72,000 a year, 36 in each bearing: a small piece that keeps neighbouring rollers of a crossed roller bearing from rubbing on each other.

The rollers are 5 mm in diameter and 4.8 mm long, on a 70.5 mm circle, in a square track formed by two V-grooves. Each lies square to the next. At their nearest point two neighbours are 1.12 mm apart. Take the middle of that gap as the datum; the roller axes lie 3.06 mm to either side of it, at right angles to each other.

The piece goes in through a 10 mm hole, between one roller and the next, and travels round with them in grease at under 130 rpm. It carries no bearing load, only the push of the row. It must not turn over or jam, and the full row needs a little slack.

At 72,000 a year, sliding on steel in grease, this is a moulded acetal part.

It is a disc, 4.2 mm across and 1.6 mm thick, small enough to stay clear of a track made for 5 mm rollers. Each face has a shallow cylindrical saddle, and the two saddles lie crosswise like the rollers. Sitting in both at once keeps the disc from turning.

The saddle radius is 2.7 mm against the roller's 2.5, so the roller touches along the middle and grease can get in at the sides. The web between the saddles is 1.07 mm. In a gap of 1.12 mm that leaves 0.05 mm at each spacer, or 1.8 mm round the row, which is too little for one to tip over in. Webs moulded 0.05 mm too thick would use all of it up, so each row's slack is set with spacers picked by their web thickness.

The mould parts round the middle of the rim, with 2° of draft to each side, and each half forms one saddle without slides. The gate is on the edge, away from the saddles.

The part in build123d (millimetres):

```python
"""Roller spacer. A saddle on each side, crosswise like the rollers, keeps it from turning."""

from build123d import *

SPACER_D, SPACER_L, SPACER_WEB, SADDLE_R, SPACER_DRAFT = 4.2, 1.6, 1.07, 2.7, 2

with BuildPart() as spacer:
    with BuildSketch():
        Circle(SPACER_D / 2)
    extrude(amount=SPACER_L / 2, both=True, taper=SPACER_DRAFT)
    for side, lie in ((1, (0, 90, 0)), (-1, (90, 0, 0))):
        with Locations((0, 0, side * (SPACER_WEB / 2 + SADDLE_R))):
            Cylinder(SADDLE_R, 2 * SPACER_D, rotation=lie, mode=Mode.SUBTRACT)

result = spacer.part
```
